This is the left outer wall of a gas range's cabinet. Take the datum at its lower front outside corner: inward, back, up.

The worktop's underside is 768.8 mm up. The back panel's outer face is 584.2 mm back, with holes for 4 mm rivets 31 mm in, at 40, 155, 459 and 695 mm up. A front corner post has such holes 9 mm in, at 52, 262 and 472 mm up. The bearer for the burner frame lies on the inside, with a rivet hole 53 mm back and 707 mm up. Shelf and cupboard roof lie against the inside with folded flanges; these and the bearer are spot welded to it.

The burner frame slides in from the front after the cabinet is built. Its rails are 48 mm high, end 6 mm in from the datum and rest 680 mm up, but travel 10 mm higher on the way.

Load: 1,000 N downwards. Kitchen steam and wet cloths. 1,000 a year.

A load of 1,000 N is small for a wall this size: on a section of about 520 mm² it makes 2 MPa. What matters is that a thin sheet keeps its shape, so I use 0.8 mm stainless 430 and put the stiffness into folded edges.

The front edge returns 18 mm, with the post's rivets on its middle line. The rear edge returns 48 mm over the back panel, which leaves 17 mm of sheet beyond the rivets. The top turns in 28 mm as a seat for the worktop. All holes are 4.2 mm, cut before folding.

The front return would block the burner frame, so it is notched from 678.5 to 741.5 mm up. The rails pass with 1.5 mm below them at rest and 3.5 mm above them at their highest. The notch stops 4.5 mm from the outer face, so the corner itself runs through unbroken.

CAD program (OpenSCAD, mm):

```openscad
// Left side panel.
//
// x runs inward from the outer face, y to the back, z up from the floor.
// The brief's datum, the lower front outside corner, is at (0, -265, 105).

$fn = 96;

WIDTH = 1200;
TOP = 875;
FRONT = -265;
BACK = 320;
BASE = 105;
T = 0.8;
TOP_T = 1.2;
RAIL_T = 1.5;
SIDE_X = WIDTH / 2 - 2;
UNDER_TOP = TOP - TOP_T;
RETURN = 18;
REAR_RETURN = 48;
SIDE_FLANGE = 28;
RIVET_HOLE = 4.2;
FRONT_RIVET_X = 589;
FRONT_RIVETS = [157, 367, 577];
REAR_RIVET_X = 567;
POST_RIVETS = [260, 564];
BACK_RIVETS = [145, 800];
BEARER_RIVET = [-212, 812];
RAIL_Z = 833;
RAIL_H = 48;
RAIL_X = 592;
BEARER_Z = RAIL_Z - RAIL_H - RAIL_T;
eps = 0.01;

// points of a quarter bend about c, from angle a to angle b
function bend(c, r, a, b) =
    let (n = $fn / 4)
    [for (i = [0:n]) let (t = a + (b - a) * i / n) c + r * [cos(t), sin(t)]];

// wall with its front and rear returns
module side() {
    front_bend = [2 * T, FRONT + 2 * T];
    rear_bend = [2 * T, BACK - 2 * T];
    translate([0, 0, BASE])
        linear_extrude(UNDER_TOP - 3 * T - BASE)
            polygon(concat(
                [[RETURN, FRONT]],
                bend(front_bend, 2 * T, 270, 180),
                bend(rear_bend, 2 * T, 180, 90),
                [[REAR_RETURN, BACK], [REAR_RETURN, BACK - T]],
                bend(rear_bend, T, 90, 180),
                bend(front_bend, T, 180, 270),
                [[RETURN, FRONT + T]]
            ));
}

// wall with its top flange, clear of the returns
module flange() {
    top_bend = [2 * T, UNDER_TOP - 2 * T];
    translate([0, BACK - 3 * T, 0])
        rotate([90, 0, 0])
            linear_extrude(BACK - FRONT - 6 * T)
                polygon(concat(
                    [[0, BASE]],
                    bend(top_bend, 2 * T, 180, 90),
                    [[SIDE_FLANGE, UNDER_TOP], [SIDE_FLANGE, UNDER_TOP - T]],
                    bend(top_bend, T, 90, 180),
                    [[T, BASE]]
                ));
}

// cutter for one rivet hole, up through a sheet that lies on z = 0
module rivet_hole() {
    translate([0, 0, -eps])
        cylinder(d = RIVET_HOLE, h = T + 2 * eps);
}

// rivet holes
module front_holes() {
    for (z = FRONT_RIVETS)
        translate([SIDE_X - FRONT_RIVET_X, FRONT, z])
            rotate([-90, 0, 0])
                rivet_hole();
}

module rear_holes() {
    for (z = concat(POST_RIVETS, BACK_RIVETS))
        translate([SIDE_X - REAR_RIVET_X, BACK, z])
            rotate([90, 0, 0])
                rivet_hole();
}

module bearer_hole() {
    translate([0, BEARER_RIVET[0], BEARER_RIVET[1]])
        rotate([0, 90, 0])
            rivet_hole();
}

// the rails go in through this notch
module notch() {
    translate([SIDE_X - RAIL_X - 1.5, FRONT - T, BEARER_Z])
        cube([RETURN, 2 * T + eps, RAIL_H + 15]);
}

difference() {
    union() {
        side();
        flange();
    }
    front_holes();
    rear_holes();
    bearer_hole();
    notch();
}
```
